When a garden chair folds, a pin at the rear of its seat travels along a slot in a plastic guide on the leg. The pin needs a runner. Datum: the guide's open face; depth counts into the slot.

- Pin: 8 mm, smooth, reaching 8.7 mm into the slot.
- Slot: 13.4 mm wide at its floor and 11.2 deep, its walls leaning outward by 0.6°.
- Four rivet heads stand on the slot's floor, along its middle: 8.4 mm across and 1.7 high.
- A clip 14 mm across sits on the pin, its face 2.1 mm outside the datum. It must not catch in the slot.
- Motion: 19 mm sideways, then about 226 mm along the slot, at each fold.
- Load: up to 900 N at rest while the chair is in use; little while moving.
- Rain and grit, no lubrication.
- 40,000 a year.

The load comes at rest and the travel almost without load, so a plain moulded roller does; a bearing would only collect grit. PA6-GF30 carries it: 900 N over the 8 mm pin and 10 mm of length is about 11 MPa.

The barrel is 13 mm across at the flange, which gives about 0.7 mm of play in the slot, and the bore is 8.2 mm. It tapers by 0.6°, as the slot's walls do, so that it bears along its length and leaves the mould easily.

At the outer end is a flange, 19 mm across and 1.6 thick. It is wider than the slot and lies between clip and guide, so the clip can't catch. It also touches the guide's face before the barrel's end can rub on the slot's floor: there is about 0.5 mm of room at the face and 3.3 at the floor. The rivet heads set both the roller's length and the flange's thickness. A roller 11 mm long with a flange of 1.2 would have 0.9 mm at the face but only 0.6 over the heads, so the barrel's end could strike them before the flange touches; at 10 mm long it has 1.6 mm there. The pin's own end is 0.8 mm from the heads, so the flange is 1.6 thick: it stops the pin too, through the clip, before it can strike. The mould is a simple two-plate one.

CAD program (CadQuery, mm):

```python
"""Roller. Z = 0 is the flange's face toward the clip, 2.1 mm outside the guide's open face; Z runs into the slot."""

import cadquery as cq

SLIDE_DRAFT = 0.6
ROLLER_D = 13
ROLLER_L = 10  # keeps the barrel's end clear of the rivet heads in the slot
ROLLER_FLANGE = 19
ROLLER_RIM = 1.6  # touches the guide before the pin's end can reach the rivet heads
GUIDE_PIN_D = 8
PLAY = 0.2

flange = cq.Workplane("XY").circle(ROLLER_FLANGE / 2).extrude(ROLLER_RIM)
bore = (
    cq.Workplane("XY")
    .circle((GUIDE_PIN_D + PLAY) / 2)
    .extrude(ROLLER_L, taper=-SLIDE_DRAFT)
)

roller = (
    cq.Workplane("XY")
    .circle(ROLLER_D / 2)
    .extrude(ROLLER_L, taper=SLIDE_DRAFT)
    .union(flange)
    .cut(bore)
)

result = roller
```
